The left side of a football table's hinged top holds eight rods and everything between the sides. y is from mid-length, z from the floor, x from the centre line. Outer face at x 367, flush with the box below, which ends at z 762.

Rods, all at z 895:
- sliding, y 595, 425, 85, −255: bearing sleeves 22 mm
- fixed, y −595, −425, −85, 255: anchor sleeves 17.1 mm, pressed in

Sleeves are 21.5 long and must not stand out inside. Their outer flanges take screws 24 mm either side.

Cross boards reach x 351, at both ends:
- end: y 727–745, z 762–914
- goal wall: y 668–683, z 762–896
- deck: y 668–739, z 896–914
- field: z 799–808, between the goal walls
- beam: y 198–218, z 769–799

M8 tie rods: y ±510, z 784. M6 hinge bolts: z 782, 18 either side of y 0 and ±600.

A PVC trim is glued over the top edge and both ends. Its skirts reach 6 mm onto each face, and its corner pieces fit a 20 mm radius.

Players lean on the top edge with 750 N. 2,000 a year, indoors.

The sleeves set the thickness: 21.5 mm must not show inside, so the board is 22 mm MDF, sawn, routed and wrapped in foil. The same depth gives the fixed rods a long seat.

Bearing holes are 22 mm. Anchor holes are 17 mm, so the 17.1 mm sleeves press in and the board, not the screws, takes the rods' load. Pilot holes 18 mm deep are drilled from outside, and stop short of the inner face.

The cross boards reach 6 mm into the side, in housings with 0.1 mm of room on each face. Where boards meet, one shared pocket holds them, with round reliefs in the closed corners for their square ends.

The board is 1,512 mm long, 11 mm past the end boards at each end, and rises to z 930, which leaves 24 mm of wood above the bearing holes. Its upper corners are rounded to 20 mm.

CAD program (CadQuery, mm):

```python
"""Left upper side, lying on its outer face: x is the brief's y, y is the height above the lower edge (the brief's z 762), and z runs inward from the outer face."""

import math
import cadquery as cq

BOARD, THIN, SIDE_T, FIELD_T = 18, 15, 22, 9
END, GOAL_LINE, SIDE_END, SIDE_R = 745, 668, 756, 20
SEAM = 762
FIELD_Z = 810
DECK_Z = 914
SIDE_TOP = 930
SKIN_T = 2
FIELD_TOP = FIELD_Z - SKIN_T
FIELD_BASE = FIELD_TOP - FIELD_T
HOUSING = 6
FIT = 0.1
RELIEF = 3.2
DECK_LIP = 6
PILOT = 2.8
MOUNT_DEPTH = 18
BEAM_H = 30
BEAM_W = 20
TIE_Y = 510
TIE_Z = 784
BULKHEAD_Y = 200
BEAM_Y = BULKHEAD_Y + BOARD - BEAM_W / 2
ROD_Z, ROD_PITCH = 895, 170
ROW_AT = {1: -3.5, 2: -2.5, 5: -0.5, 3: 1.5}  # the fixed rods, by their number of figures, in pitches from mid-length
FLANGE_SCREW = 24
BEARING_HOLE = 22
ANCHOR_HOLE = 17
HINGE_YS = (-600, 0, 600)
HINGE_BOLTS = [(-18, 20), (18, 20)]
M6_HOLE, M8_HOLE = 6.6, 9
BOTH = (-1, 1)


def paired(points):
    return [(way * x, y) for x, y in points for way in BOTH]


def face_of(height, base):
    """A board's face, on which heights count from the floor; the board's lower edge is at base."""
    return cq.Workplane("XY", origin=(0, -base, height))


def housings(sections, corners):
    """One seat for boards that meet, with the cutter's relief in each corner that is closed."""
    floor = SIDE_T - HOUSING
    seat = face_of(floor, SEAM).pushPoints(paired(corners)).circle(RELIEF).extrude(HOUSING)
    for x0, x1, y0, y1 in sections:
        seat = seat.union(
            face_of(floor, SEAM)
            .pushPoints(paired([((x0 + x1) / 2, (y0 + y1) / 2)]))
            .rect(x1 - x0 + 2 * FIT, y1 - y0 + 2 * FIT)
            .extrude(HOUSING)
        )
    return seat


top_sections = [
    (END - BOARD, END, SEAM, DECK_Z),
    (GOAL_LINE, END - DECK_LIP, DECK_Z - BOARD, DECK_Z),
    (GOAL_LINE, GOAL_LINE + THIN, SEAM, DECK_Z),
    (0, GOAL_LINE, FIELD_BASE, FIELD_TOP),
    (BEAM_Y - BEAM_W / 2, BEAM_Y + BEAM_W / 2, FIELD_BASE - BEAM_H, FIELD_TOP),
]

# relief centres, set in from the boards' corners along both edges
inset = (RELIEF - FIT) / math.sqrt(2) - FIT
closed_corners = [
    (END - inset, DECK_Z - inset),
    (GOAL_LINE + inset, DECK_Z - inset),
    (BEAM_Y - BEAM_W / 2 + inset, FIELD_BASE - BEAM_H + inset),
    (BEAM_Y + BEAM_W / 2 - inset, FIELD_BASE - BEAM_H + inset),
]

rods = [(way * at * ROD_PITCH, ROD_Z) for way in BOTH for at in ROW_AT.values()]
bolts = [(y + dy, SEAM + dz) for y in HINGE_YS for dy, dz in HINGE_BOLTS]

side = (
    face_of(0, SEAM)
    .center(0, (SEAM + SIDE_TOP) / 2)
    .rect(2 * SIDE_END, SIDE_TOP - SEAM)
    .extrude(SIDE_T)
    .edges("|Z")
    .edges(">Y")
    .fillet(SIDE_R)
    .cut(housings(top_sections, closed_corners))
)

for points, d, depth in [
    (rods[:4], BEARING_HOLE, SIDE_T),
    (rods[4:], ANCHOR_HOLE, SIDE_T),
    (paired([(TIE_Y, TIE_Z)]), M8_HOLE, SIDE_T),
    (bolts, M6_HOLE, SIDE_T),
    ([(y + way * FLANGE_SCREW, z) for y, z in rods for way in BOTH], PILOT, MOUNT_DEPTH),
]:
    side = side.cut(face_of(0, SEAM).pushPoints(points).circle(d / 2).extrude(depth))

result = side
```
